A robot's drive case hangs behind two upright legs, and this part joins it to them near the top. Take the case's flat front face as datum, at the centre between the legs and level with the case's screws. The case has two M4 threaded inserts there, 8 mm long, 6.5 mm to each side, and a 3 mm dowel hole 7 mm below the centre. The legs are 9.525 mm square with 23.475 mm between them. Their rear faces stand 7.94 mm ahead of the case, and each has a 3.4 mm cross hole, 12.7 mm ahead of the case and 7 mm below the datum. Wheel thrust pulls the case rearward with up to 90 N, or pushes it forward as hard in reverse; the vertical load is 30 N. Mud and water splash it. Yearly need: 20.

The part must fill the space between the legs and also hold the case 7.94 mm behind them. One aluminium block does both: 23.475 mm wide between the legs, and 32 mm wide behind them. The shoulders, 4.3 mm each side, bear on the legs when reverse thrust pushes the case forward.

A rearward pull goes through an M3 screw in each side, 45 N apiece, about 9 MPa in the thread's core. Those threads are 8 mm deep.

The M4 screws enter from the front through counterbores 5.5 mm deep. That leaves 12 mm under the head, so a 20 mm screw fills the 8 mm insert. A dowel pressed into a 2.98 mm hole sets the case's position before any screw is tight. The block is milled all round from 6061-T6, its sides are tapped in a jig, and it is anodised.

CAD program (build123d, mm):

```python
"""Upper block. The origin is the datum on the case's front face; x points up, and z forward from the case to the legs."""

import math
from build123d import *

M4 = 4.5
DOWEL_D, DOWEL_L, DOWEL_SEAT = 3, 10, 2.98  # ISO 2338, pressed half its length into a tight hole
DOWEL_DEPTH = DOWEL_L / 2 + 1
MOUNT_PITCH = 13
BAR = 9.525
HOOP_X = (60, 93)
BLOCKS = {"Upper block": (304, (7,)), "Lower block": (205, (7, 23))}  # height of its cap screws; how far below them the legs' screws lie
BLOCK_DEPTH, BLOCK_END, BLOCK_SINK, BLOCK_FLANGE = 17.462, 5, 5.5, 32
BLOCK_W = HOOP_X[1] - HOOP_X[0] - BAR
HANGER_THREAD = 8
LOW = (Align.CENTER, Align.CENTER, Align.MIN)


def at(x=0, y=0, z=0, z_dir=(0, 0, 1), x_dir=None):
    return Plane((x, y, z), x_dir=x_dir or ((0, 0, 1) if z_dir[0] else (1, 0, 0)), z_dir=z_dir).location


def turned(*outline):
    """A body of revolution about z through (r, z) corners."""
    with BuildPart() as part:
        with BuildSketch(Plane.XZ):
            Polygon(*outline, align=None)
        revolve(axis=Axis.Z)
    return part.part


def tap_drill(d):
    return {3: 2.5, 4: 3.3, 6: 5}[d]


def drill_depth(d, thread):
    return thread + {3: 1.5, 4: 2, 6: 2.5}[d]


def dowel_hole(d):
    """Reamed down from z = 0, with the pilot drill's run-on and point."""
    r, depth = (DOWEL_D - 0.2) / 2, DOWEL_DEPTH
    return turned((0, 0), (d / 2, 0), (d / 2, -depth), (r, -depth), (r, -depth - 1), (0, -depth - 1 - r / math.tan(math.radians(59))))


def blind_thread(d, thread):
    """A tapped hole that goes down from z = 0, with the tap drill's run-on and point."""
    r, depth = tap_drill(d) / 2, drill_depth(d, thread)
    return turned((0, 0), (d / 2, 0), (d / 2, -thread), (r, -thread), (r, -depth), (0, -depth - r / math.tan(math.radians(59))))


MOUNT_SCREWS = [(0, way * MOUNT_PITCH / 2) for way in (1, -1)]
name = "Upper block"

drops = BLOCKS[name][1]
with BuildPart() as part:
    with Locations((-drops[-1] / 2, 0, 0)):
        Box(drops[-1] + 2 * BLOCK_END, BLOCK_W, BLOCK_DEPTH, align=LOW)
        Box(drops[-1] + 2 * BLOCK_END, BLOCK_FLANGE, BLOCK_DEPTH - BAR, align=LOW)
    with Locations(*[(x, y, BLOCK_DEPTH) for x, y in MOUNT_SCREWS]):
        CounterBoreHole(M4 / 2, 7.5 / 2, BLOCK_SINK)
    with Locations(*[at(-drop, way * BLOCK_W / 2, BLOCK_DEPTH - BAR / 2, (0, way, 0)) for drop in drops for way in (1, -1)]):
        add(blind_thread(3, HANGER_THREAD), mode=Mode.SUBTRACT)
    with Locations(at(-drops[0], 0, 0, (0, 0, -1))):
        add(dowel_hole(DOWEL_SEAT), mode=Mode.SUBTRACT)

result = part.part
```
